An underwater vehicle of 16 kg rests on deck on its lowest ballast weight, and this post holds that weight below the bottom panel. The panel's underside is the datum, with two M5 bolts 46 mm apart and the weight midway between them, its top 26 mm down. The weight is a lead cylinder of 27 mm diameter and 31 mm length, lying square to the line of the bolts and flattened above and below to 26 mm height; a 4.2 mm tapping screw comes up through it. Standing puts up to 160 N upward on the weight's underside, 52 mm below the panel, and a shove on deck adds 80 N sideways in any direction. It works in seawater, and 20 a year are wanted.

Hung on its screw alone, the weight would bend that screw at each shove. The post therefore ends in a saddle, whose lips reach 8 mm down the weight's flanks with 0.1 mm of play and take a shove across it. The screw, in a 3.3 mm hole, pulls the weight up, and its grip alone holds against a shove along the weight.

Between saddle and panel stands a solid block of 30 x 31 mm. Under 160 N it sees less than 0.2 MPa. A foot 60 mm wide and 8 mm thick spreads to the two bolts.

For the foot, too, the worst shove is along the weight, where it is only 31 mm long: 80 x 52 / 15.5 = 268 N, or 134 N a bolt, which M5 hardly notices.

At 20 a year, saddle, block and foot are sintered in PA12 as one piece, which needs no tool and does not corrode.

The part in build123d (millimetres):

```python
"""Weight post. It hangs under z = 0; a saddle takes the weight, so that side loads don't bend its screw."""

import math
from build123d import *

M5_CLEAR = 5.5
PILOT = {2.2: 1.7, 2.5: 1.9, 2.9: 2.3, 4.2: 3.3}  # holes for tapping screws
FOOT_Z = 43  # lower edge of the side panels; the ballast hangs below it
FLOOR_H, DECK_H = 9, 193  # underside of the bottom panel and top of the centre panels, above that edge
MAIN_H, BOW_H = 199, 91  # axes of the main and the bow housing, likewise
FLOOR_Z, DECK_Z, MAIN_Z, BOW_Z = (FOOT_Z + h for h in (FLOOR_H, DECK_H, MAIN_H, BOW_H))
WEIGHT_D = 27
WEIGHT_H = 26
FOOT_PLATE, FOOT_BOLTS, SADDLE_W, SADDLE_H = (60, 31, 8), 46, 30, 8  # the post of the lowest weight, on which the vehicle stands


def bend(before, corner, after, radius):
    """Start, middle and end of the arc that rounds a corner."""
    a, b = (before - corner).normalized(), (after - corner).normalized()
    half = math.radians(a.get_angle(b)) / 2
    reach = radius / math.tan(half)
    return corner + a * reach, corner + (a + b).normalized() * (radius / math.sin(half) - radius), corner + b * reach


def outline(corners, plane=Plane.XY):
    """The face inside corners (x, y) or (x, y, radius)."""
    points = [Vector(c[0], c[1]) for c in corners]
    arcs = [bend(points[k - 1], p, points[(k + 1) % len(points)], c[2]) if len(c) > 2 and c[2] else (p, None, p) for k, (p, c) in enumerate(zip(points, corners))]
    edges = []
    for arc, following in zip(arcs, arcs[1:] + arcs[:1]):
        if arc[1] is not None:
            edges.append(Edge.make_three_point_arc(*arc))
        edges.append(Edge.make_line(arc[2], following[0]))
    face = Face(Wire(edges))
    return plane * (face if face.normal_at().Z > 0 else -face)


def both_sides(half):
    """Corners of a half outline, closed by their mirror image."""
    return half + [(-x, *rest) for x, *rest in reversed(half) if x]


POST_DROP = FLOOR_Z - WEIGHT_H  # from the bottom panel to the lowest weight

width, length, t = FOOT_PLATE
half = [(width / 2, 0), (width / 2, -t, 2), (SADDLE_W / 2, -t, 3), (SADDLE_W / 2, -POST_DROP - SADDLE_H, 1)]
with BuildPart() as post:
    extrude(outline(both_sides(half), Plane.XZ), amount=length / 2, both=True)
    with BuildSketch(Plane.XZ):
        with Locations((0, -POST_DROP - WEIGHT_H / 2)):
            Circle(WEIGHT_D / 2 + 0.1)
            Rectangle(2 * WEIGHT_D, WEIGHT_H, mode=Mode.INTERSECT)
    extrude(amount=length, both=True, mode=Mode.SUBTRACT)
    with GridLocations(FOOT_BOLTS, 1, 2, 1):
        Hole(M5_CLEAR / 2)
    Hole(PILOT[4.2] / 2)

result = post.part
```
